Design the toothed pulley that turns a sharpening stone at 170 rpm, with up to 1.7 Nm in either direction. It is fixed for good on a steel hub, 20 mm across and 25 mm long, which is knurled where the pulley covers it. From the hub's outer end, the middle of a 10 mm wide T5 belt is at 6 mm, and an M4 set screw at 19.5 mm must stay reachable. The belt comes from an 11-tooth pulley 62.15 mm away, whose flange guards the edge at the hub's outer end; this pulley must guard the other edge and have 35 teeth. The motor's own small pulley ends 2.5 mm beyond the hub's outer end and overlaps the edge of this pulley's face. Splashes are rare; 20,000 are made each year.

Acetal runs quietly against the belt and moulds to tooth form, so it is moulded straight over the hub. It grips 13 mm of the steel: 1.7 Nm is 170 N at the hub's surface, or 0.2 MPa over the 817 mm² covered. Acetal does not bond to steel, so the hub's knurl carries this. The last 11 mm of the hub stays bare for the set screw.

A 2 mm web closes one end of the 12 mm teeth. It also serves as the belt's flange, standing about 1.4 mm above the belt's back. With no flange at the other end, the teeth draw straight out of the mould.

Behind the teeth the pulley is hollow, which leaves about 2 mm under the grooves instead of a thick block that would sink. Five ribs, 1.3 mm thick, join the rim to the sleeve round the hub.

The part in FreeCAD (millimetres):

```python
"""Wheel pulley. The steel hub's outer end lies at z = -12, and the hub runs from there toward +z."""

import math
import FreeCAD as App
import Part
from FreeCAD import Vector

BOSS_DRAFT = 0.6
AXIS = 81
PITCH = 5
SMALL = 11
LARGE = 35
CENTRES = 62.15
LAND, FACE, WEB, FLANGE_OVER, RIBS = 0.42, 12, 2, 2, 5
IDLER_Z = 43
HUB_D = 20
IDLER_Y = -math.sqrt(CENTRES**2 - (AXIS - IDLER_Z) ** 2)
LEAN = math.asin((LARGE - SMALL) * PITCH / (2 * math.pi * CENTRES))  # of a belt's straight runs
BELT_WAY = math.degrees(math.atan2(IDLER_Z - AXIS, IDLER_Y))
LARGE_TURN = 90 - math.degrees(LEAN) - 360 / LARGE * 0.5


def tan(degrees):
    return math.tan(math.radians(degrees))


def post(d, end, root, draft=BOSS_DRAFT):
    """An upright round post, sized at its end; it grows by the draft toward its root."""
    high = abs(end - root)
    return Part.makeCone(
        d / 2 + high * tan(draft), d / 2, high, Vector(0, 0, root), Vector(0, 0, end - root)
    )


def pitch_radius(teeth):
    return teeth * PITCH / (2 * math.pi)


def tooth_outline(teeth, z, tip, inset):
    """The teeth's closed outline at height z, with the groove walls moved into the teeth by the inset."""
    reach = pitch_radius(teeth) - LAND
    slope = (1.6 - 0.85) / (0.3 + 1.95)
    lean = math.atan(slope)
    start = 0.85 - slope * (reach - 1.95) + inset / math.cos(lean)  # the groove side's y at x = 0
    floor = reach - 1.95 - inset
    half = start + slope * floor
    root, root_angle = math.hypot(floor, half), math.atan2(half, floor)
    mouth_angle = lean + math.asin(start * math.cos(lean) / tip)
    step = 2 * math.pi / teeth

    def polar(radius, angle):
        return Vector(radius * math.cos(angle), radius * math.sin(angle), z)

    edges = []
    for i in range(teeth):
        a = i * step
        groove = [
            polar(tip, a - mouth_angle),
            polar(root, a - root_angle),
            polar(root, a + root_angle),
            polar(tip, a + mouth_angle),
        ]
        for p, q in zip(groove, groove[1:]):
            edges.append(Part.LineSegment(p, q).toShape())
        land = Part.Arc(groove[-1], polar(tip, a + step / 2), polar(tip, a + step - mouth_angle))
        edges.append(land.toShape())
    return Part.Wire(edges)


def toothed(teeth, high):
    """A T5 pulley's teeth, drafted away from z = 0 and true to size under the belt's middle; a groove lies on +x."""
    inset = abs(high) * tan(BOSS_DRAFT)
    tip = pitch_radius(teeth) - LAND + inset / 2
    return Part.makeLoft(
        [tooth_outline(teeth, high, tip - inset, inset), tooth_outline(teeth, 0, tip, 0)], True
    )


def large_pulley(hub, long):
    """Toothed rim, hub and ribs below z = 0, on a web that is also the flange."""
    room = 2 * pitch_radius(LARGE) - 9
    rim = toothed(LARGE, -FACE).cut(post(room, 0, -FACE, 1))
    web = Part.makeCylinder(pitch_radius(LARGE) + FLANGE_OVER, WEB)
    boss = post(hub, -long, 0, 1)
    grow = 8 * tan(BOSS_DRAFT)
    x = hub / 2 - 1
    profile = Part.makePolygon(
        [
            Vector(x, -1.3 / 2, -8),
            Vector(x, 1.3 / 2, -8),
            Vector(x, 1.3 / 2 + grow, 0),
            Vector(x, -1.3 / 2 - grow, 0),
            Vector(x, -1.3 / 2, -8),
        ]
    )
    rib = Part.Face(profile).extrude(Vector((room - hub) / 2 + 2, 0, 0))
    ribs = [rib.rotated(Vector(0, 0, 0), Vector(0, 0, 1), i * 360 / RIBS) for i in range(RIBS)]
    return rim.multiFuse([web, boss] + ribs)


bore = Part.makeCylinder(HUB_D / 2, 4 * FACE, Vector(0, 0, -2 * FACE))

result = (
    large_pulley(HUB_D + 5, FACE - 1)
    .cut(bore)
    .rotated(Vector(0, 0, 0), Vector(0, 0, 1), BELT_WAY + LARGE_TURN)
)
Part.show(result)
```
